- This part holds the outer rings of a jib's two slew bearings and turns about a fixed post.
- Heights count from the deck at the post's foot.
- Lower ring: 105 mm outside, from 29 to 45 mm. Upper ring: 95 mm outside, from 155 to 172.5 mm. The bearings push them towards each other.
- A 0.3 mm steel sealing ring lies behind each. The lower one bulges 1.3 mm upward inside a diameter of 95.6 mm.
- The post is 74.5 mm thick between the bearings and ends at 194 mm.
- Two upright steel cheeks, 120 mm apart, bring the jib's moment to this part; a plate closes the rear, 60 mm from the axis.
- A 19.9 mm friction pad slides in from the rear at 110 mm and presses on the post.
- A cap with a 94.8 mm pilot shuts the top, with four M4 screws on a 108 mm circle.
- Load: 2.75 kN m, about 21 kN at each bearing.
- 150 a year, indoors.

Both bearing seats must share one axis, so one turned piece holds them. It is thick S355 tube, 120 mm outside to meet the cheeks and 198 mm tall, and can be welded to them.

The seats are 104.96 and 94.96 mm, which grips each ring by 0.04 mm. They are finished after the cheeks are welded on, because the welds would pull finished seats out of round. The wall is 7.5 mm at the lower seat and 12.5 mm at the upper.

Between them the bore narrows to 86 mm. This makes the two shoulders that the rings push against, and still clears the post by almost 6 mm. A recess of 96 mm, 3 mm deep, makes room for the lower sealing ring's bulge.

A 20.2 mm cross hole guides the friction pad through 17 mm of wall. Four M4 threads in the top face hold the cap.

The part in CadQuery (millimetres):

```python
"""Slew hub. z = 0 is its lower face, 12 mm above the deck; the rear is at -X."""

import cadquery as cq

BASE_T = 20
COLUMN_L = 1860
FLANGE_T = 20
FLANGE_Z = BASE_T + COLUMN_L
DECK_Z = FLANGE_Z + FLANGE_T
# a 32915 under a 32012, back to back
MAIN_BEARING = dict(bore=75, outside=105, width=20, cup=16)
SLEW_BEARING = dict(bore=60, outside=95, width=23, cup=17.5)
SLEW_SPAN = 130
CUP_PRESS = 0.04
GREASE_RING_T = 0.3  # behind each cup, so that the friction pad runs dry
CONE_Z = 25
HEAD_Z, HUB_D, HUB_H = 1912, 120, 198
HUB_BORE = 86
CAP_CIRCLE = 108
SLEW_DRAG_Z = 2010
PAD_D = 20
PITCH = {3: 0.5, 4: 0.7, 5: 0.8, 6: 1, 8: 1.25, 10: 1.5, 12: 1.75, 16: 2}


def tapped(size, thread):
    """A tapped hole, drilled three pitches deeper than its thread."""
    pitch = PITCH[size]
    r = round(size - pitch + 0.01, 1) / 2
    depth = thread + 3 * pitch
    return (
        cq.Workplane("XZ")
        .polyline([(0, 0), (size / 2, 0), (size / 2, -thread), (r, -thread), (r, -depth), (0, -depth - 0.6 * r)])
        .close()
        .revolve(360, (0, 0), (0, 1))
    )


def plug_outside(d, length, edge=0.5):
    return [(d / 2 - edge, 0), (d / 2, edge), (d / 2, length - edge), (d / 2 - edge, length)]


HUB_LOW_SEAT = DECK_Z + CONE_Z + MAIN_BEARING["width"] + GREASE_RING_T - HEAD_Z
HUB_TOP_SEAT = DECK_Z + CONE_Z + SLEW_SPAN - GREASE_RING_T - HEAD_Z
CAGE_RELIEF_D, CAGE_RELIEF = 96, 3
HUB_OUTSIDE = plug_outside(HUB_D, HUB_H)
HUB_RELIEF = [(CAGE_RELIEF_D / 2, HUB_LOW_SEAT), (CAGE_RELIEF_D / 2, HUB_LOW_SEAT + CAGE_RELIEF), (HUB_BORE / 2, HUB_LOW_SEAT + CAGE_RELIEF)]

low, top = ((bearing["outside"] - CUP_PRESS) / 2 for bearing in (MAIN_BEARING, SLEW_BEARING))
# seats for the 32915 and 32012 cups
hub_inside = [(low + 1, 0), (low, 1), (low, HUB_LOW_SEAT), *HUB_RELIEF, (HUB_BORE / 2, HUB_TOP_SEAT),
              (top, HUB_TOP_SEAT), (top, HUB_H - 1), (top + 1, HUB_H)]
hub = cq.Workplane("XZ").polyline([*HUB_OUTSIDE, *reversed(hub_inside)]).close().revolve(360, (0, 0), (0, 1))

pad_hole = (
    cq.Workplane("YZ", origin=(-HUB_D / 2, 0, SLEW_DRAG_Z - HEAD_Z))
    .circle((PAD_D + 0.2) / 2)
    .extrude(22)
)

cap_screw = tapped(4, 10).val()
cap_holes = (
    cq.Workplane("XY", origin=(0, 0, HUB_H))
    .polarArray(CAP_CIRCLE / 2, 45, 360, 4)
    .eachpoint(lambda loc: cap_screw.moved(loc), True)
)

result = hub.cut(pad_hole).cut(cap_holes)
```
